This arm swings one mop of a cleaning robot out to the wall, and carries the lift that raises it. Origin: the pivot's axis, at the arm's underside; x points to the mop's axis at 55 mm, z is up.

- Pivot: a fixed post, 8 mm at its top and widening downward by 0.5 degrees a side; the arm rests on its 14 mm shoulder at z 0, 0.4 mm above the floor, and a washer closes it at z 22.2.
- Swing: 43 degrees, by a 12-tooth pinion, module 0.6, profile shift +0.3, with deepened teeth. It stands 24.6 mm from the pivot, 82 degrees from x when stowed and 125 degrees when out, at z 0 to 4. Torque at the arm is up to 0.58 N m.
- Lift motor: on a plate at z 25, centred at (27.8, 10), with screws at y 10 ± 11.5. The motor hangs 24.5 mm below the plate and is 10 x 12 mm; its encoder's board, 12 mm wide at z 3 to 4, reaches 8 mm from the motor's axis toward the pivot.
- Two 4 mm steel guide pins at (27.8, 10 ± 20), feet at z 3; the mop drive slides on them down to z 13.5.
- The mop drive's case fills the room beyond x 36.
- Force at the mop: up to 30 N upward.
- Damp. 200,000 a year.

The upward 30 N at 55 mm bends the arm beside its pivot. A bare 3 mm plate, 14 mm wide there, would see 30 x 48 / 21 = 69 MPa. A rib 8 mm high along the plate brings that down to about 25 MPa. I mould it in PA6-GF30, which is stiff and can include the gear teeth.

The teeth are a sector of a 70-tooth wheel, since 0.6 x (70 + 12) / 2 gives the 24.6 mm. It covers the swing plus at least 6 degrees at each end; rounded outward to 13 whole teeth, that becomes about 12 degrees. Tooth force is 580 / 21 = 28 N.

The pivot's hub is 13 mm across and 22 mm tall, to resist tilting, with 0.2 mm of play on the post and 0.2 mm under the washer.

The guide pins are pressed into bosses with 7.5 mm of straight seat behind a tapered mouth. A low wall ties the bosses together. An opening lets the motor hang through. Beyond it only a 2 mm strip and that wall carry the far pin, to stay clear of the drive; this has to be tested at 30 N.

CAD program (CadQuery, mm):

```python
"""Mop arm."""

import math
import cadquery as cq

DRAFT = 0.6
PILOT = 1.75  # for thread-forming screws of 2.2, ISO 7049
GRIP = 6
PIN_FIT = 0.99  # a moulded seat for a steel pin, as a share of the pin
SIDES = (1, -1)  # the +y and -y sides of the lift motor
FINE = 0.6
SHIFT = 0.3
DEEP = 0.1
BACKLASH = 0.06
PLATE_POSTS = 11.5
GUIDE_X = 20
GUIDE_D = 4
GUIDE_FOOT = 22
LIFT_Z, GUIDE_SEAT_L = 51, 7.5
MOP_ARM = 55
MOP_SWING = 43
MOP_LIFT = (-27.2, 10)
MOP_SECTOR = 70
MOP_PINION_ANGLE = 172
MOP_POST_D = 8
MOP_ARM_Z = (26, 29, 48)


def polar(r, angle, centre=(0, 0)):
    return centre[0] + r * math.cos(math.radians(angle)), centre[1] + r * math.sin(math.radians(angle))


def hull(a, b, z0, z1, draft=DRAFT):
    """A drafted plate round two discs (x, y, r)."""
    bearing = math.degrees(math.atan2(b[1] - a[1], b[0] - a[0]))
    spread = math.degrees(math.acos((a[2] - b[2]) / math.dist(a[:2], b[:2])))
    low, high = bearing - spread, bearing + spread
    return (
        cq.Workplane("XY", origin=(0, 0, z0))
        .moveTo(*polar(a[2], low, a))
        .lineTo(*polar(b[2], low, b))
        .threePointArc(polar(b[2], bearing, b), polar(b[2], high, b))
        .lineTo(*polar(a[2], high, a))
        .threePointArc(polar(a[2], bearing + 180, a), polar(a[2], low, a))
        .close()
        .extrude(z1 - z0, taper=draft)
    )


def oblong(x0, x1, y0, y1, r, z0, z1, draft=DRAFT):
    """A drafted block with its upright corners rounded to r at z0."""
    outline = cq.Sketch().rect(x1 - x0, y1 - y0).vertices().fillet(r)
    return (
        cq.Workplane("XY", origin=((x0 + x1) / 2, (y0 + y1) / 2, z0))
        .placeSketch(outline)
        .extrude(z1 - z0, taper=draft)
    )


def peg(d, z0, z1, draft=DRAFT, at=(0, 0)):
    """A round pin, d across at its free end z1 and drafted toward its root z0."""
    height = z1 - z0
    root = d / 2 + height * math.tan(math.radians(draft))
    return cq.Workplane(obj=cq.Solid.makeCone(root, d / 2, height, cq.Vector(*at, z0)))


def sector(module, count, start, end, z0, z1, shift=0.0, deep=0.0):
    """Part of an involute gear, 20 degrees, with whole teeth from start to end; deep teeth bear more error in their centre distance."""
    pressure = math.radians(20)
    pitch = module * count / 2
    base, tip, root = pitch * math.cos(pressure), pitch + module * (0.9 + deep + shift), pitch - module * (1.2 + 2 * deep - shift)

    def half(r):
        roll = math.acos(min(1, base / r))
        return math.degrees((math.pi / 2 + 2 * shift * math.tan(pressure) - BACKLASH / module) / count + math.tan(pressure) - pressure - math.tan(roll) + roll)

    radii = (root, (max(root, base) + tip) / 2 - 0.1 * module, tip)
    step = 360 / count
    first, last = math.floor(start / step), math.ceil(end / step)
    gap = root * math.cos(math.radians(step / 2 - half(root)))  # the middle of a gap's floor

    outline = cq.Workplane("XY", origin=(0, 0, z0)).moveTo(0, 0).lineTo(*polar(gap, (first - 0.5) * step))
    for k in range(first, last + 1):
        up, down = ([polar(r, k * step + way * half(r)) for r in radii] for way in (-1, 1))
        outline = (
            outline.lineTo(*up[0])
            .threePointArc(up[1], up[2])
            .lineTo(*down[2])
            .threePointArc(down[1], down[0])
        )
    return outline.lineTo(*polar(gap, (last + 0.5) * step)).close().extrude(z1 - z0)


def make_mop_arm():
    """x runs from its pivot to the mop's axis; the arm's underside lies at z = 26 here, not at 0."""
    under, top, hub = MOP_ARM_Z
    x, y = MOP_ARM + MOP_LIFT[0], MOP_LIFT[1]
    mesh = MOP_PINION_ANGLE - 90

    arm = hull((0, 0, 7), (x - 3, 2, 7.4), under, top, 1)
    arm = arm.union(oblong(x - 7.5, x + 7.5, y - GUIDE_X - 4.6, y + GUIDE_X + 4.6, 4.5, under, top, 1))
    arm = arm.union(sector(FINE, MOP_SECTOR, mesh - 6, mesh + MOP_SWING + 6, under, top, -SHIFT, DEEP))
    arm = arm.union(peg(13, top, hub))
    arm = arm.union(oblong(5, x - 6.2, -1, 1, 0.3, top, top + 8))

    # ties the guides' bosses together
    wall = [(2, -21), (7.3, -13), (7.3, 13), (2, 21), (-2, 21), (-7.3, 13), (-7.3, -13), (-2, -21)]
    ring = cq.Workplane("XY", origin=(x, y, top)).polyline(wall).close().extrude(8, taper=DRAFT)
    inside = (
        cq.Workplane("XY", origin=(x, y, top + 8))
        .polyline(wall)
        .close()
        .offset2D(-1.5)
        .extrude(-8, taper=DRAFT)
    )
    opening = cq.Workplane("XY", origin=(x - 9, y - 6.6, top)).box(9, 13.2, 9, centered=False)
    arm = arm.union(ring.cut(inside).cut(opening))

    # the lift's seat: two posts for the motor plate and two bosses for the guide pins
    boss_top, foot = LIFT_Z - 13.5, LIFT_Z - GUIDE_FOOT
    for side in SIDES:
        arm = arm.union(peg(5, under + 1, LIFT_Z, at=(x, y + side * PLATE_POSTS)))
        arm = arm.union(peg(8, under + 1, boss_top, at=(x, y + side * GUIDE_X)))

    for side in SIDES:
        # a screw's pilot hole with the coring beneath
        post = (x, y + side * PLATE_POSTS)
        pilot = cq.Workplane("XY", origin=(*post, LIFT_Z - GRIP)).circle(PILOT / 2).extrude(GRIP + 0.1)
        mouth = cq.Solid.makeCone(PILOT / 2, PILOT / 2 + 0.4, 0.4, cq.Vector(*post, LIFT_Z - 0.3))
        arm = arm.cut(pilot).cut(cq.Workplane(obj=mouth))
        arm = arm.cut(peg(2.6, under - 0.1, LIFT_Z - GRIP - 1.5, at=post))

        # a press seat: straight at its bottom, behind a tapered lead-in
        pin = (x, y + side * GUIDE_X)
        r = GUIDE_D * PIN_FIT / 2
        start = foot + GUIDE_SEAT_L
        depth = boss_top - start
        lead = cq.Solid.makeCone(r + 0.15 - depth * math.tan(math.radians(2)), r + 0.15, depth, cq.Vector(*pin, start))
        seat = cq.Workplane("XY", origin=(*pin, foot)).circle(r).extrude(GUIDE_SEAT_L)
        arm = arm.cut(cq.Workplane(obj=lead)).cut(seat)
        arm = arm.cut(peg(2.6, under - 0.1, foot + 1, 1, pin))

    arm = arm.cut(oblong(x - 8.6, x + 5.5, y - 6.5, y + 6.5, 1, under, top, 1))
    return arm.cut(peg(MOP_POST_D + 0.2, under, hub, 0.5))


result = make_mop_arm()
```
